- One of two equal plates that squeeze a model car's main gear between them, so that it slips before its teeth break.
- Datum: the shaft's axis and the friction face.
- Shaft: 3.98 mm diameter with two flats 3.0 mm apart. The plate must turn with it and slide along it.
- Friction pad: cork, lying in the gear, with an 8 mm bore and a hexagonal outline 19 mm across flats.
- The pad lies 0.75 mm deep in a hexagonal recess of the gear, 19.2 mm across flats at its mouth. The plate enters this recess and turns in it while slipping.
- Behind one of the plates presses a coil spring, 5.8 mm outside diameter, with 20 N. The other plate rests against the steps where the shaft's flats end.
- Each face passes 41 Nmm and gets warm while it slips.
- 40,000 a year; dust and some damp.

The plate needs a flat, hard face that carries heat away and does not rust onto the cork. Stainless steel 430 does this without plating, and a plain disc can be pierced and blanked from strip in one tool.

The diameter is 18 mm. It covers the pad from its 8 mm bore outward, yet leaves 0.6 mm to the flats of the recess, so it turns freely inside. At 1.52 mm thick it stands 0.77 mm out of the recess.

The hole repeats the shaft's section with play: 4.2 mm round and 3.2 mm across flats. That lets the plate slide when the spring is adjusted. With the play taken up, the 41 Nmm acts at two opposite edges of the shaft's flats, whose forces run about 2.4 mm apart, so each edge pushes with roughly 17 N, spread over the full thickness.

Blanking leaves a burr on one side, which would score the cork, so the discs are tumbled until their edges are smooth. Both sides are then alike, so it cannot be fitted the wrong way round.

The model, in OpenSCAD:

```openscad
// Slipper plate.

$fn = 96;

disc_t = 1.52;
disc_d = 18;
flats = 3;

eps = 0.01;

module double_d(d, flats, height) {
    linear_extrude(height)
        intersection() {
            circle(d = d);
            square([flats, 2 * d], center = true);
        }
}

module disc_hole() {
    translate([0, 0, -eps])
        double_d(4.2, flats + 0.2, disc_t + 2 * eps);
}

difference() {
    cylinder(d = disc_d, h = disc_t);
    disc_hole();
}
```
